- Presses a microplate into the front left corner of its nest with 1 to 5 N, and lets go when the carrier is fully out.
- Datum: pivot axis at the carrier's rim; x right, y rear, z up, in mm.
- Pivot: shoulder screw, 4 mm diameter, shoulder 6 long.
- Plate: its rounded rear right corner is touched at (0, -18.5), on a 45° line. The skirt stands on a ledge at z = -7. A pocket round it spans x = -5.5 to 8, y = -23.5 to -10.5.
- Spring: fixed hook at (43.9, 23), z = -5. It pulls 1.9 N at 43.9 between hook centres; the lever's end takes an M3 anchor.
- Release: at the end of the way out, a fixed wall to the right of x = 12.5 arrives at y = 9.5.
- A heater cover's edge passes at z = 7.
- Up to 50 °C, with water and ethanol spills.
- Yearly need: 600.

One lever has to do two jobs: clamp by spring, and let go by touching a wall.

The spring's anchor sits 23 mm behind the pivot. The finger's 45° face meets the plate's corner with a lever of 13 mm, so the plate feels 1.9 x 23 / 13 = 3.4 N, pushed equally forward and left. A tail reaches 23 mm to the right of the pivot. The wall pushes its tip back 3.5 mm, which turns the lever about 10.5° and frees the plate.

The arm lies above the rim and only the finger hangs into the pocket, ending 0.5 mm above the ledge so that it doesn't drag. The arm is 5.8 mm thick: 0.1 mm free at each end of the shoulder, and 1.1 mm below the heater cover.

Acetal slides on the steel shoulder without grease, doesn't scratch the plate, and stands water and ethanol. At 600 a year it is milled, with no mould to pay for. A 3.5 mm radius on each side eases the tail's root.

The part in OpenSCAD (millimetres):

```openscad
// Plate lever, drawn in the whole product's coordinates:
// the brief's datum lies at PIVOT, with the same axes.

$fn = 96;
eps = 0.01;

WIDTH = 216;
DEPTH = 370;
NEST_X = -37.5;
NEST_FRONT = -121.3;
NEST_W = 86.2;
LEDGE_Z = 146.5;
RIM_Z = 153.5;
PLATE_W = 85.48;
PLATE_L = 127.76;
PLATE_R = 3.18;
PLATE = [NEST_X + (PLATE_W - NEST_W) / 2, NEST_FRONT + PLATE_L / 2];
PIVOT = [4, 24, RIM_Z];
PIVOT_D = 4;
LEVER_W = 8;
LEVER_T = 5.8;
LEVER_GAP = 0.1;
LEVER_Z = RIM_Z + LEVER_GAP;
FINGER_Z = LEDGE_Z + 0.5;
FINGER_Y = 11;
TAIL_ROOT = [PIVOT.x + 1, 42];
TAIL = [24, 33];
TAIL_W = 6;
LEVER_ANCHOR = [PIVOT.x, 47, LEVER_Z];

diagonal = [cos(45), sin(45)];
corner = PLATE + [PLATE_W / 2 - PLATE_R, PLATE_L / 2 - PLATE_R] + diagonal * PLATE_R;

// Straight arm, cut off along the plate's corner.
module arm() {
    length = LEVER_ANCHOR.y + LEVER_W / 2;
    offset(r = 1) offset(delta = -1)
        intersection() {
            translate([PIVOT.x - LEVER_W / 2, 0])
                square([LEVER_W, length]);
            translate(corner) rotate(45) translate([0, -length])
                square(2 * length);
        }
}

module tail() {
    hull()
        for (p = [TAIL_ROOT, TAIL])
            translate(p) circle(d = TAIL_W);
}

module plan() {
    // Fillets where the tail leaves the arm.
    offset(r = -3.5) offset(delta = 3.5) {
        arm();
        tail();
    }
}

difference() {
    translate([0, 0, FINGER_Z])
        linear_extrude(LEVER_Z + LEVER_T - FINGER_Z)
            plan();

    // Only the finger reaches down beside the plate.
    translate([-eps, FINGER_Y, FINGER_Z - eps])
        cube([WIDTH + eps, DEPTH - FINGER_Y, LEVER_Z - FINGER_Z + eps]);

    translate(PIVOT)
        cylinder(d = PIVOT_D + 0.05, h = 2 * LEVER_T);
    translate(LEVER_ANCHOR - [0, 0, eps])
        cylinder(d = 3, h = LEVER_T + 2 * eps);
}
```
